A damper's rod ends in a steel eye, bolted between two cheeks under a stepper's pedal arm. Two of these parts, one pushed in from each side, sit between eye and bolt.

- Eye: 21 mm bore, 26 mm outside, 20 mm long.
- Round the bolt is a fixed steel tube, 12 mm in diameter and 24.6 mm long, clamped between the cheeks.
- The rod thrusts with up to 1,950 N across the bolt.
- Over a step the eye turns by less than 3 degrees on the bolt, and leans by less than 1 degree.
- There should be no rattle when the load reverses, no grease, and no metal contact at the cheeks.

Yearly need: 200,000.

With less than 3 degrees of turn, nothing has to slide. A bush that grips both eye and tube, and twists within itself, has no play to rattle and needs no grease. It also gives enough to take the lean.

It must still be hard, or the thrust would squash it. I choose a polyurethane of 55 Shore D. Each bush carries 975 N on 12 x 9.5 mm, about 8.6 MPa.

The bore is 12 mm, the tube's own size, and the outside is moulded about 0.5 mm over the eye's bore, so pressing it in squeezes it tight on both. The 9.5 mm length leaves 1 mm between the pair in the middle. A 2.3 mm flange on each fills the space between eye and cheek, and at 25 mm across it stays inside the eye's outline. The bore has no draft; so soft a piece strips off its pin.

The part in OpenSCAD (millimetres):

```openscad
// Eye bush. Hard polyurethane, 55 Shore D, two to the rod's eye. It grips eye and spacer, and twists by the few degrees that the rod swings.

$fn = 96;

PRESS = 0.09;
DRAW = 0.4;  // a spacer is this much shorter than its gap, which the bolt draws shut
FORK_GAP = 25;
BARREL_L = 20;
SPACER_D = 12;
SPACER_L = FORK_GAP - DRAW;
JOINT_BUSH_L = 9.5;
EYE_D = 26;
EYE_WALL = 2.5;
EYE_L = BARREL_L;
EYE_SQUEEZE = 0.4;  // on the diameter of the soft bush, drawn unsqueezed

bore = SPACER_D;
seat = EYE_D - 2 * EYE_WALL + EYE_SQUEEZE;
length = JOINT_BUSH_L;
flange_d = EYE_D - 1;
flange = (SPACER_L - EYE_L) / 2;

r = (seat + PRESS) / 2;
mouth = bore / 2;

rotate_extrude()
    polygon([
        [mouth + 0.3, -flange],
        [flange_d / 2, -flange],
        [flange_d / 2, 0],
        [r, 0],
        [r, length - 1],
        [r - 0.4, length],
        [mouth, length],
        [mouth, 0.3 - flange],
    ]);
```
